- Inside a conical lampshade, it carries the lampholder and takes the nut that clamps the shade to its arm.
- Datum: the shade's axis and its mouth, z = 0.
- Wall: 1 mm aluminium, leaning 3.7 degrees, with a 10.5 mm hole at z = 105. Its inside radius there is about 32 mm.
- Through the hole comes a 10 mm threaded tail with flats 6.9 mm apart. A toothed washer and an M10 nut bear on this piece with about 1,500 N.
- Two M3 studs, 6 mm long, come up from the holder at 9 mm each side of the axis, in the plane of the hole. Their shoulders stop at z = 121.
- A terminal block hangs from the same level on the axis, by a 3.9 mm snap peg.
- Load: holder and bulb, 70 g, and the twist of changing a bulb.
- Room above: up to z = 165.
- 20,000 a year; hidden, warm, dry.

Two faces are needed, one along the wall and one across the axis, so a bent strip does it: 2 mm DC01 steel, 16 mm wide, made in a progressive die and zinc-plated.

The leg leans with the wall and carries a key hole of 10.4 x 7.2 mm. The tail's flats hold the bracket in line, so the bulb points down the shade. The flat leg touches the round wall with its two long edges, and its middle stands about 1 mm off. That gives it two lines of contact, so it cannot rock.

The arm's underside is at z = 121 and runs 16 mm past the axis, enough for the far stud. Two millimetres hold only four turns of an M3 thread, so the holes have drawn collars 1.3 mm high, which make it six. A 4 mm hole between them takes the block's peg. The bend has a 2 mm inside radius, equal to the sheet, and the corners are rounded 2 mm to spare the wires.

The model, in FreeCAD:

```python
"""Holder bracket. Its origin is on the shade's axis at the arm's underside, 121 mm above the mouth."""

import FreeCAD as App
import Part
from FreeCAD import Vector
from math import atan, cos, sin, tan

KEY_HOLE = (10.4, 7.2, 1.6)
SHADE_L = 192
MOUTH_D = 80
TOP_D = 55
SHADE_T = 1
MOUNT_Z = 105
TAPER = atan((MOUTH_D - TOP_D) / 2 / SHADE_L)
MOUNT_R = MOUTH_D / 2 - MOUNT_Z * tan(TAPER)
MOUNT = App.Placement(
    Vector(-MOUNT_R, 0, MOUNT_Z),
    App.Rotation(
        Vector(sin(TAPER), 0, cos(TAPER)),
        Vector(0, -1, 0),
        Vector(cos(TAPER), 0, -sin(TAPER)),
        "ZXY",
    ),
)
BRACKET_W, BRACKET_T, BRACKET_R, BRACKET_CORNER = 16, 2, 2, 2
BRACKET_Z, BRACKET_END, BRACKET_TOE = 121, 16, 9.5
BRACKET_OFF = SHADE_T + 1.05                    # its edges bear on the curved wall
BRACKET_LEG = App.Placement(
    MOUNT.multVec(Vector(0, 0, BRACKET_OFF)) - Vector(0, 0, BRACKET_Z),
    MOUNT.Rotation,
)
PILOT_D = 4
SCREW_X = 9
BOSS_H = 1.3
SCREW_D = 3


def bracket_corner(depth):
    """Where the leg and the arm meet, at this depth under the bracket's outer face."""
    hole, z = BRACKET_LEG.multVec(Vector(0, 0, depth)), BRACKET_T - depth
    return Vector(hole.x + (z - hole.z) * tan(TAPER), 0, z)


toes = [BRACKET_LEG.multVec(Vector(-BRACKET_TOE, 0, depth)) for depth in (0, BRACKET_T)]
outer, inner = bracket_corner(0), bracket_corner(BRACKET_T)

profile = Part.Face(Part.makePolygon([
    toes[0],
    outer,
    Vector(BRACKET_END, 0, BRACKET_T),
    Vector(BRACKET_END, 0, 0),
    inner,
    toes[1],
    toes[0],
]))
profile.translate(Vector(0, -BRACKET_W / 2, 0))
bracket = profile.extrude(Vector(0, BRACKET_W, 0))
for corner, radius in ((outer, BRACKET_R + BRACKET_T), (inner, BRACKET_R)):
    edges = [e for e in bracket.Edges if e.CenterOfMass.distanceToPoint(corner) < 1e-3]
    bracket = bracket.makeFillet(radius, edges)
bracket = bracket.makeFillet(
    BRACKET_CORNER, [e for e in bracket.Edges if abs(e.Length - BRACKET_T) < 1e-3]
)

# drawn collars, tapped M3
screws = [Vector(-SCREW_X, 0, 0), Vector(SCREW_X, 0, 0)]
collars = [Part.makeCylinder((SCREW_D + BRACKET_T) / 2, BRACKET_T + BOSS_H, p) for p in screws]
bracket = bracket.fuse(collars).removeSplitter()

below = Vector(0, 0, -1)
holes = [Part.makeCylinder(SCREW_D / 2, BRACKET_T + BOSS_H + 2, p + below) for p in screws]
holes.append(Part.makeCylinder(PILOT_D / 2, BRACKET_T + BOSS_H + 2, below))

key_length, key_width, key_radius = KEY_HOLE
key_hole = Part.makeBox(
    key_length, key_width, BRACKET_T, Vector(-key_length / 2, -key_width / 2, 0)
)
key_hole = key_hole.makeFillet(
    key_radius, [e for e in key_hole.Edges if abs(e.Length - BRACKET_T) < 1e-3]
)
key_hole.Placement = BRACKET_LEG

result = bracket.cut(holes + [key_hole]).removeSplitter()
Part.show(result)
```
